- Gives a prosthetic palm its grip on a drink can or a handle.
- It lies on a hard nylon plate. Datum: the crest where the plate's flat meets a hollow curve of radius 34 mm.
- The curve runs 60° from the crest and ends flush with a rounded edge of radius 2 mm, which turns away from the can. It is 62 mm wide.
- On the other side of the crest the flat is only 8.5 mm long at its shortest place, and 3.2 mm in the outermost 2.5 mm of one side.
- A 66 mm can must bed fully in the curve once the pad is on.
- Load: a full can of 3.6 N trying to slide, pressed on by the fingers.
- Wet hands, soap, sunlight.
- 100 a year.

A can of 33 mm radius in a curve of 34 mm leaves exactly 1 mm, so that is the thickness. EPDM sheet grips and stands water and sunlight.

The strip wraps 59° of the curve. The last degree, about 0.6 mm, stays free so that the end does not run out over the rounded edge, where it could peel. Past the crest it goes on flat for 8 mm, half a millimetre short of the plate's edge, where fingers could otherwise pick it loose. This flat end also keeps a can from meeting bare nylon as it rolls forward.

It is 50 mm wide, which leaves about 6 mm of plate at each side. The blank is a plain rectangle, cut from sheet and bonded into the curve. Sheet this thin takes the bend by itself, so no moulded shape is needed.

The part in build123d (millimetres):

```python
"""Palm pad.

The crest lies at y = 56, z = -10.5, and the middle of the pad's width at x = 0.35.
y runs from the curve toward the flat, z from the pad into the plate. The cradle is the plate's hollow curve.
"""

import math
from build123d import *

PALM_BASE = -8  # height of the plate's other face, away from the pad
PLATE_T = 2.5
CRADLE_Y = 56
CRADLE_R = 33
CRADLE_X = (-28.3, 29)
PALM_PAD_W, PALM_PAD_T, PALM_PAD_FLAT, PALM_PAD_WRAP = 50, 1, 8, 59
FAR = 60  # reach of a cut that runs right through
CRADLE = Pos(0, CRADLE_Y, PALM_BASE - PLATE_T - PALM_PAD_T - CRADLE_R)


def polar(r, angle):
    return r * math.cos(math.radians(angle)), r * math.sin(math.radians(angle))


def ring_sector(inner, outer, start, end, plane):
    """Part of a ring, between two angles."""
    with BuildSketch(plane) as sector:
        Circle(outer)
        Circle(inner, mode=Mode.SUBTRACT)
        Polygon((0, 0), *[polar(FAR, start + (end - start) * k / 4) for k in range(5)], align=None, mode=Mode.INTERSECT)
    return sector.sketch


def cradle_layer(inner, outer, start, end, flat=0):
    """Side view of a layer of the cradle, between two angles from its crest, and so far on toward the fingers."""
    plane = Plane(CRADLE * Pos(sum(CRADLE_X) / 2, 0, 0) * Plane.YZ.location)
    with BuildSketch(plane) as layer:
        add(ring_sector(inner, outer, 90 + start, 90 + end, Plane.XY))
        if flat:
            with Locations((0, inner)):
                Rectangle(flat, outer - inner, align=Align.MIN)
    return layer.sketch


with BuildPart() as pad:
    extrude(cradle_layer(CRADLE_R, CRADLE_R + PALM_PAD_T, 0, PALM_PAD_WRAP, PALM_PAD_FLAT), amount=PALM_PAD_W / 2, both=True)

result = pad.part
```
